Two of these beams carry the sides of the foot half of an adjustable bed base, each running from the joint line at the bed's middle to a cross member whose near face is 861 mm away; we need 40,000 a year. Measured from the joint line and up from the beam's underside, M8 bolts in 12 mm sleeves cross it at (16, 20), (41, 20), (788, 21) and (843, 12), pivot bolts in 18 mm sleeves cross it at (339, 14) and (569, 20), a 40 mm square cross tube is welded on at 94, channels 30.8 mm wide inside take both ends, and the deck's pads land 40 mm above the underside. It is held up at 94 and 891 mm, and in a dry bedroom it must take 1,560 N down anywhere between, from someone of 1,400 N on the bed's edge, 128 mm outside the beam's middle, plus 3,000 N along its length at the first pivot, from a lever arm 27 mm inside the beam's middle.

The channels and the pads call for a section 30 wide and 40 high, which is a stock tube, so the wall is what I have to settle. With 2 mm, the sitter at mid-span gives 1,560 x 797 / 4 = 311,000 N·mm on 2,747 mm³, the corners being round, or 113 MPa. S355 yields at 355 MPa. At the first pivot's hole it is 121 MPa, and the 3,000 N adds 17 of direct tension and, being 27 mm off the middle, about 41 of sideways bending. That makes about 180 MPa, half of yield.

The tube is sawn square to 858 mm. That leaves 1 mm at the joint line and 2 mm at the cross member, so neither end fouls before the bolts line up.

All six cross holes go through both walls in one drilling jig: 12.25 mm for the bolt sleeves and 18.25 mm for the pivot sleeves. The quarter millimetre lets a sleeve slide in before it is welded. The sleeves then keep the thin walls from being crushed when the bolts are drawn tight. Powder coat follows the welding.

CAD program (CadQuery, mm):

```python
"""Foot rail. The joint line is at x = 14; z = 0 is the beam's mid-height, 20 above its underside."""

import cadquery as cq

LEG_H = 75
LEG_STACK = 4
GLIDE_H = 2
END_X = 905
SEAM_X = 14
MEMBER = (60, 30, 2)
RAIL = (30, 40, 2)
RAIL_SLEEVE = (18, 3.8)
CRUSH_SLEEVE = (12, 1.8)
RAIL_SLEEVE_HOLE, CRUSH_HOLE = (size[0] + 0.25 for size in (RAIL_SLEEVE, CRUSH_SLEEVE))
FRAME_Z = GLIDE_H + LEG_STACK * LEG_H
RAIL_Z = FRAME_Z + RAIL[1] / 2
RAIL_END = END_X - MEMBER[0] / 2 - 2
SOCKET_BOLTS = ((48, 314), (103, 323))  # from the end member's middle, and above the floor
JOINT_BOLTS = (-41, -16, 16, 41)  # the centre joint
THIGH_LIFT_PIVOT = (353, 316)
LINK_X = 583


def frame_bolts(end):
    """Places (x, z) of the M8 bolts through the rails of that half."""
    return [(end * (END_X - x), z) for x, z in SOCKET_BOLTS] + [(SEAM_X + x, RAIL_Z) for x in JOINT_BOLTS if x * end > 0]


def rail_holes(end, pivot):
    x_pivot, z_pivot = pivot
    return [(x, z - RAIL_Z, CRUSH_HOLE) for x, z in frame_bolts(end)] + [(end * x_pivot, z_pivot - RAIL_Z, RAIL_SLEEVE_HOLE)]


width, height, wall = RAIL
start = SEAM_X + 1
length = RAIL_END - start

bore = (
    cq.Workplane("YZ", origin=(start, 0, 0))
    .rect(width - 2 * wall, height - 2 * wall)
    .extrude(length)
    .edges("|X")
    .fillet(wall)
)
part = (
    cq.Workplane("YZ", origin=(start, 0, 0))
    .rect(width, height)
    .extrude(length)
    .edges("|X")
    .fillet(2 * wall)
    .cut(bore)
)

for x, z, d in rail_holes(1, THIGH_LIFT_PIVOT) + [(LINK_X, 0, RAIL_SLEEVE_HOLE)]:
    part = part.cut(cq.Workplane("XZ").center(x, z).circle(d / 2).extrude(width / 2, both=True))

result = part
```
